Inside a servo motor, a three-way power socket stands on the stator and reaches through a slot in the aluminium wall behind it. Something has to fill the gap, close it and steady the socket against vibration.

- Slot: round-ended, 20.6 x 8.6 mm at its narrowest, which is 1 mm from the wall's front face. It opens by 5° a side towards both faces. The wall is 3.5 mm thick.
- Socket: 15.6 x 6 mm outside, corners R1, centred in the slot.
- Assembly: the piece goes into the wall first, from the front, and must stay there by itself. Wall and piece are then pushed together over the socket, front face first, without a view of it.
- It must take up small errors of position.
- Up to 116 °C for the motor's life.
- 10,000 a year.

Closing an uneven gap at 116 °C while giving way to position errors calls for moulded silicone.

The piece is a collar held like a rivet. A lip 1 mm thick overlaps the wall's front face. Behind the wall a barb stands 0.7 mm a side beyond the slot's narrowest outline; its 30° nose lets it be pushed through by hand, and it then snaps out.

Between them the waist is 0.3 mm a side larger than the slot, and the opening 0.1 mm a side smaller than the socket. Along the flanks this presses about 1.7 mm of silicone into a 1.3 mm gap, which closes it and steadies the socket. The ends have 2.5 mm of gap and are squeezed less.

The opening flares at 35° through the lip, on the side where the socket enters, so it finds its way in unseen.

The part in build123d (millimetres):

```python
"""Phase grommet."""

from build123d import *

WALL_FRONT = -2.5
WALL_BACK = -6
WINDOW_W, WINDOW_RIM = 8.6, 2.5  # a window in the bearing wall for each socket, that much longer at each end
GROMMET_LIP, GROMMET_SQUEEZE, GROMMET_BARB, GROMMET_NOSE, GROMMET_GRIP = 1, 0.6, 0.7, 1.4, 0.1
SOCKET_WALL = 0.9
SOCKET_PLAY = 0.1
PHASE_PLUG = (13.6, 4)


def socket_outline(plug, grown=0):
    """The outside of the socket for a plug of that size."""
    wall = SOCKET_PLAY + SOCKET_WALL + grown
    with BuildSketch() as sketch:
        RectangleRounded(plug[0] + 2 * wall, plug[1] + 2 * wall, wall)
    return sketch.sketch


def window(plug, grown=0):
    """The slot in the bearing wall round a socket."""
    with BuildSketch() as slot:
        SlotOverall(plug[0] + 2 * (SOCKET_PLAY + SOCKET_WALL + WINDOW_RIM + grown), WINDOW_W + 2 * grown)
    return slot.sketch


plug = PHASE_PLUG

waist = WALL_FRONT - WALL_BACK + 0.1
with BuildPart() as collar:
    extrude(window(plug, GROMMET_LIP), GROMMET_LIP)
    extrude(window(plug, GROMMET_SQUEEZE / 2), waist, dir=(0, 0, -1), taper=1)
    extrude(Pos(0, 0, -waist) * window(plug, GROMMET_BARB), GROMMET_NOSE, dir=(0, 0, -1), taper=30)
    extrude(socket_outline(plug, -GROMMET_GRIP), waist + GROMMET_NOSE, both=True, mode=Mode.SUBTRACT)
    extrude(socket_outline(plug, -GROMMET_GRIP), GROMMET_LIP, taper=-35, mode=Mode.SUBTRACT)

result = collar.part
```
